Air pumped by a centrifuge's rotor, and any spray from a broken bottle, must leave the chamber without reaching the electrical parts around it. The part leads from a 70 × 46 mm window with 5 mm corners in the round chamber wall, 240 mm inside radius and 1.2 mm thick, to the flat rear wall 275 mm from the axis. That wall has slots over an area 59 × 40 mm. On the way it crosses a steel guard, 246 to 256 mm from the axis, through an opening 51 mm high, whose radial sides are 74.2 mm apart at the guard's inner face and wider beyond. All are centred on one line. Buckets sweep 223 mm radius inside the chamber. It must go in from the chamber side by hand, withstand 70% ethanol, and be made 1,500 times a year.

A soft part can seal on a curved wall at one end and a flat one at the other, with no screws. I choose EPDM, which stands ethanol, compression moulded with 2 mm walls.

The tube is 70 × 46 mm outside, so it fills the chamber's window and clears the guard by at least 2.1 mm at each side, and by 2.5 mm above and below. Its bore of 66 × 42 mm covers all the rear slots.

Inside the chamber, a curved flange overlaps the window by 2.5 mm all round. Behind the sheet, a bead only 0.8 mm proud squeezes through by hand and then holds. The flange stands 2 mm into the chamber, 15 mm clear of the buckets.

The far end reaches 275.5 mm from the axis, half a millimetre more than the wall allows, so it presses on the wall and closes the joint.

The part in CadQuery (millimetres):

```python
"""Duct."""

import cadquery as cq

REAR = 278
THIN = 3
BOWL_R = 240
BOWL_T = 1.2
BOWL_WINDOW = (70, 46)
DUCT_T = 2

(width, height), mouth = BOWL_WINDOW, BOWL_R - 10


def block(grow, length):
    return (
        cq.Workplane("XZ", origin=(0, mouth, 0))
        .rect(width + 2 * grow, height + 2 * grow)
        .extrude(-length)
        .edges("|Y")
        .fillet(5 + grow)
    )


length = REAR - THIN + 0.5 - mouth  # its end presses on the wall
duct = block(0, length)
for grow, radius in ((0.8, BOWL_R + BOWL_T), (2.5, BOWL_R - DUCT_T)):  # the bead and the flange
    ring = cq.Workplane("XY").circle(radius + DUCT_T).circle(radius).extrude(height, both=True)
    duct = duct.union(block(grow, 20).intersect(ring))
duct = duct.cut(block(-DUCT_T, length))
duct = duct.cut(cq.Workplane("XY").circle(BOWL_R - DUCT_T).extrude(height, both=True))

result = duct
```
